- Job: see-through rear wall of a cube-shaped satellite. It carries a computer unit that pulls down with 130 N at worst.
- It stands on the floor, between side walls 380 mm apart, under a roof 370 mm up.
- Datum: middle of the bottom edge, seen from outside, as (across, up) in mm.
- Aluminium rail at the floor, M5, 500 N clamping each: −115.5, −52.5, 10.5, 73.5, 136.5, all at 20 up.
- All others M4, 375 N each, heads flush:
  - top rail: −138, −53, 32, 117 at 353.5 up
  - right post, 174 across: 65, 150, 235, 320 up
  - left post, −174 across: 44, 129, 214, 299 up
  - computer: (±107.5, 204), (±107.5, 316), (±89, 74)
- Washers are 9 mm (M4) and 10 mm (M5). An M4 head with its washers is 3.5 mm high.
- −20 to +30 °C, assembled at 20 °C.
- Two a year.

Clear and flat means sheet. I choose acrylic over polycarbonate because it is stiffer, and 10 mm so that a flush head still has 6.5 mm under it. The outline is trimmed and the holes drilled on a router, with no tool to pay for.

Acrylic crazes under a wedge and creeps under pressure. So the M4 heads sit in flat counterbores, 10 mm across and 3.5 mm deep, not in cones. With holes of 4.8 and 5.8 mm the washers press with 8.2 and 9.6 MPa.

The wide holes also give room to shrink. Between 20 and −20 °C the panel moves 47 × 10⁻⁶ × 40 × 174 = 0.33 mm against the aluminium at the posts, and each M4 hole leaves 0.4 mm. Movement along the post takes the lowest screws to about 0.41 mm, so the corners may bind slightly in the cold.

The panel is 379.4 ± 0.2 mm wide, which leaves 0.3 mm to each side wall. At 30 °C it outgrows the aluminium by 47 × 10⁻⁶ × 10 × 380 = 0.18 mm, and the router may add 0.2 mm, so a panel of the full 380 mm would push the side walls outward by 0.38 mm in all. This one still has 0.6 − 0.38 = 0.22 mm to spare. The height needs no gap, as the roof rests on the walls and rises with them.

The computer's six screws take 22 N each, and friction holds 75 N.

The part in FreeCAD (millimetres):

```python
"""Rear panel, seen from outside: x runs across and y up from its middle, 185 above the middle of its bottom edge; z = 0 is its inner face.

Heights in the constants and in the WALL lists count from 70 below the bottom edge.
"""

import FreeCAD as App
import Part
from FreeCAD import Vector

SIDE = 400
FLOOR_T, PANEL_T = 20, 10
RING_H = 50
INNER = SIDE / 2 - PANEL_T  # from the axis to a wall's inner face
SIDE_GAP = 0.3  # to each side wall, for the acrylic's growth and the router's tolerance
FLOOR_TOP = RING_H + FLOOR_T
CEILING = RING_H + SIDE - PANEL_T
PANEL_H = CEILING - FLOOR_TOP
PANEL_MID = (CEILING + FLOOR_TOP) / 2
ANGLE_L = 320
ANGLE_LEG = 28
GAUGE, RAIL_GAUGE = 16, 20  # from an angle's heel to its holes, and to those in a lower rail's upright leg
ANGLE_PITCH, STAGGER, RAIL_PITCH = 85, 21, 63
POST_MID = CEILING - ANGLE_LEG - ANGLE_L / 2
ANGLE_FOOT = [(k - 1.5) * ANGLE_PITCH - STAGGER / 2 for k in range(4)]
ANGLE_WEB = [x + STAGGER for x in ANGLE_FOOT]
RAIL_FOOT = [(k - 2) * RAIL_PITCH - STAGGER / 2 for k in range(5)]
RAIL_WEB = [x + STAGGER for x in RAIL_FOOT]
WALL_SINK = (10, 3.5)  # counterbore for the flush screws of a wall; a flat seat, as a cone would craze the acrylic
PANEL_HOLE = {4: 4.8, 5: 5.8}  # ISO 273 coarse, so that the acrylic can shrink and grow on the aluminium
GROUND_T = 0.5
LUG_R = 9
BOX_H = 242
COMPUTER_W, COMPUTER_Z = 196, 274
BOX_LUG_OUT = 9.5


def box_lugs(width):
    side = width / 2 + BOX_LUG_OUT
    return [(x, y) for x in (-side, side) for y in (0, BOX_H / 2 - LUG_R)], [(i * (width / 2 - LUG_R), -BOX_H / 2 - LUG_R) for i in (-1, 1)]


WALL_TOP = [(x, CEILING - GROUND_T - GAUGE) for x in ANGLE_FOOT]
WALL_POSTS = [(INNER - GAUGE, POST_MID + x) for x in ANGLE_WEB] + [(GAUGE - INNER, POST_MID + x) for x in ANGLE_FOOT]
WALL_LOW = [(x, FLOOR_TOP + RAIL_GAUGE) for x in RAIL_WEB]
WALL_COMPUTER = [(x, COMPUTER_Z + y) for row in box_lugs(COMPUTER_W) for x, y in row]


def on_panel(points):
    return [(x, z - PANEL_MID) for x, z in points]


LOW_HOLES = {PANEL_HOLE[5]: on_panel(WALL_LOW)}
REAR_PANEL = (2 * (INNER - SIDE_GAP), PANEL_H), on_panel(WALL_TOP + WALL_POSTS + WALL_COMPUTER), LOW_HOLES


def panel(size, sunk, plain):
    width, height = size
    sheet = Part.makeBox(width, height, PANEL_T, Vector(-width / 2, -height / 2, 0))
    holes = []
    for d, points in plain.items():
        for x, y in points:
            holes.append(Part.makeCylinder(d / 2, PANEL_T, Vector(x, y, 0)))
    for x, y in sunk:
        holes.append(Part.makeCylinder(PANEL_HOLE[4] / 2, PANEL_T, Vector(x, y, 0)))
        holes.append(Part.makeCylinder(WALL_SINK[0] / 2, WALL_SINK[1], Vector(x, y, PANEL_T - WALL_SINK[1])))
    return sheet.cut(holes).removeSplitter()


result = panel(*REAR_PANEL)
Part.show(result)
```
